This housing turns on a robot's foot, holds the base drive and carries the shoulder. Datum: the base reducer's output face, z up its axis. 150 a year, IP54.

- Reducer case, from below: body 158 mm, flange 178 mm with its upper face at z 21, 24 M5 x 25 screws on a 168.4 mm circle through 12 mm of flange, one 4 mm pin on that circle at +x.
- Shoulder reducer: its output meets the housing at x 112, z 98, facing it. Pilot 50 mm, nine M10 screws on a 104 mm circle reaching 18 mm in, one 8 mm pin.
- Motor inside: 158 mm across, with leads passing at radius 84 mm. It needs cooling.
- Cap: 198 mm across, four M4 on a 182 mm circle. Its seat crosses the axis at z 194 and rises 10° toward +x.
- Foot: 182 mm across, its top at z 0. The housing's rim stands 1 mm above it, with a sliding seal ring of 185 x 179 x 0.8 mm glued underneath.
- Torque: 2,150 N m peak about either axis; tilt 1,360 N m.

Two drives meet at right angles, with wires passing between them, so the piece is a hollow tee. A356 sand cast round one core gives that shape at 150 a year; the seats are then milled.

The barrel is 198 mm outside, like the cap, with a 6.5 mm wall. That leaves 13.5 mm beside the motor for the leads. Toward the foot it steps down to 186 mm. At that step the wall thins to 3.7 mm, and under the cooling grooves to 4 mm. With the whole peak torque as bending, the step sees 2,150,000 / (π x 94² x 3.7) = 21 MPa, which A356 bears.

The reducer seats against an inner ring 16 mm thick. Each M5 screw has 13 mm of thread there and resists 2,150 / (24 x 0.0842) = 1.06 kN of slip. The branch ends in a 19 mm wall for the shoulder's screws, which take 2,150 / (9 x 0.052) = 4.6 kN each by friction.

Four bosses inside take the cap's screws, so the gasket's rim is unbroken. Nine vee grooves opposite the branch add cooling surface.

The model, in CadQuery:

```python
"""Base housing."""

import math
import cadquery as cq

PRESSED, SLIDING = -0.02, 0.02  # a reamed hole against its dowel
SEAM = 1
CASE_DOWEL = (4, 10)
GASKET = 1
DRAFT, BOSS_L = 1.2, 22

r0, r1, wall, slant = 93, 99, 6.5, 10
cap, cap_m, cap_r, cap_l, cap_seat, boss = 50, 4, 91, 16, 4, 16
fins, fin_pitch, fin_depth = 9, 7.5, 2.5
flange, seat, ring, body_d = 178, 21, 16, 158
case_m, case_r, case_n = 5, 84.2, 24
out_m, out_r, out_n, out_wall, dowel = 10, 52, 9, 20, (8, 20)
spigot = 50
top, step, zb, branch_l, branch_r, blend = 245, 34, 98, 112, 91, 3
cap_thread = cap_l - cap_seat - GASKET + 2
cap_core = 3.3

at_branch = cq.Plane(origin=(branch_l, 0, zb), xDir=(0, 0, 1), normal=(1, 0, 0))


def turned(points):
    """Revolves the outline (radius, z) about z."""
    return cq.Workplane("XZ").polyline(points).close().revolve(360, (0, 0), (0, 1))


def rim_points(z):
    """Where the four cap screws cross a slanted face that cuts the axis at z."""
    points = []
    for k in range(4):
        a = math.radians(45 + 90 * k)
        x, y = cap_r * math.cos(a), cap_r * math.sin(a)
        points.append((x, y, z + x * math.tan(math.radians(slant))))
    return points


def dowel_hole(pin, play):
    """Reamed for a pin (diameter, length), half of which it takes."""
    d, depth = pin[0] + play, pin[1] / 2 + 1
    return turned([(0, 0), (d / 2, 0), (d / 2, -depth), (0, -depth - 0.3 * d)]).val()


# Barrel and branch, blended
slope = math.tan(math.radians(DRAFT))
branch = cq.Workplane(obj=cq.Solid.makeCone(
    branch_r + slope * branch_l, branch_r, branch_l, cq.Vector(0, 0, zb), cq.Vector(1, 0, 0)))
body = (
    cq.Workplane(cq.Plane(origin=(0, 0, SEAM), xDir=(-1, 0, 0), normal=(0, 0, 1)))
    .circle(r1)
    .extrude(top - SEAM)
    .union(branch)
    .edges("%BSPLINE")
    .fillet(blend)
)

# its branch reaches down past the step to the output end
body = body.cut(turned([(r0, 0), (r0, step), (r1 + 4, step + 1.5 * (r1 + 4 - r0)), (r1 + 4, 0)]))
body = body.union(branch)

# Vee grooves that leave the cooling fins, on the side away from the branch
groove = (
    cq.Workplane("XY", origin=(0, 0, step))
    .polyline([(r1 - fin_depth, 0), (r1 + 1, -1.2 * (fin_depth + 1)), (r1 + 1, 1.2 * (fin_depth + 1))])
    .close()
    .extrude(top - step)
)
spread = fin_pitch * (fins - 1)
for k in range(fins):
    body = body.cut(groove.rotate((0, 0, 0), (0, 0, 1), 180 - spread / 2 + k * fin_pitch))

# The slanted face on which the cap's gasket lies
sin, cos = math.sin(math.radians(slant)), math.cos(math.radians(slant))
rim_plane = cq.Plane(origin=(GASKET * sin, 0, top - cap - GASKET * cos), xDir=(cos, 0, sin), normal=(-sin, 0, cos))
body = body.cut(cq.Workplane(rim_plane).rect(400, 400).extrude(150))

# The hollow, with the shoulder for the reducer and the bosses for the cap screws
inner, floor = r1 - wall, seat + ring
branch_room = (
    cq.Workplane("YZ", origin=(0, 0, zb))
    .circle(branch_r - wall + 1)
    .extrude(branch_l - out_wall + 1)
    .cut(cq.Workplane("XY").rect(400, 400).extrude(floor))
)
room = turned([
    (0, SEAM),
    ((flange + 1) / 2, SEAM),
    ((flange + 1) / 2, seat),
    (body_d / 2 + 0.5, seat),
    (body_d / 2, seat + 0.5),
    (body_d / 2, floor),
    (inner - 3, floor),
    (inner, floor + 3),
    (inner, top),
    (0, top),
]).union(branch_room)
for x, y, z in rim_points(top - cap):
    room = room.cut(cq.Workplane("XY", origin=(x, y, z - BOSS_L * cap_m / 4)).circle(boss / 2).extrude(top))
body = body.cut(room)

# Bore in the branch's end wall
body = body.cut(
    cq.Workplane("XZ")
    .polyline([
        (branch_l - out_wall, zb),
        (branch_l - out_wall, zb + spigot / 2),
        (branch_l - 0.5, zb + spigot / 2),
        (branch_l, zb + spigot / 2 + 0.5),
        (branch_l, zb),
    ])
    .close()
    .revolve(360, (0, zb), (1, zb))
)

# Cap screws; the cut starts above the slanted mouth
cap_hole = turned([
    (0, 1.5),
    (cap_m / 2, 1.5),
    (cap_m / 2, -cap_thread),
    (cap_core / 2, -cap_thread),
    (cap_core / 2, -cap_thread - 2.5),
    (0, -cap_thread - 2.5),
])
for p in rim_points(top - cap - GASKET):
    body = body.cut(cap_hole.translate(p))

# Reducer's case screws and dowel
body = body.cut(
    cq.Workplane("XY", origin=(0, 0, seat))
    .polarArray(case_r, 180 / case_n, 360, case_n)
    .circle(case_m / 2)
    .extrude(ring + 1)
)
case_dowel_place = cq.Plane(origin=(case_r, 0, seat), xDir=(1, 0, 0), normal=(0, 0, -1))
body = body.cut(cq.Workplane(obj=dowel_hole(CASE_DOWEL, PRESSED).moved(cq.Location(case_dowel_place))))

# Threads for the bolts of a reducer's output
body = body.cut(
    cq.Workplane(at_branch)
    .polarArray(out_r, 0, 360, out_n)
    .circle(out_m / 2)
    .extrude(-out_wall)
)

# Output dowel, midway between two of those bolts
a = math.radians(180 / out_n)
out_dowel_place = cq.Location(at_branch) * cq.Location(cq.Vector(out_r * math.cos(a), out_r * math.sin(a), 0))
body = body.cut(cq.Workplane(obj=dowel_hole(dowel, SLIDING).moved(out_dowel_place)))

result = body
```
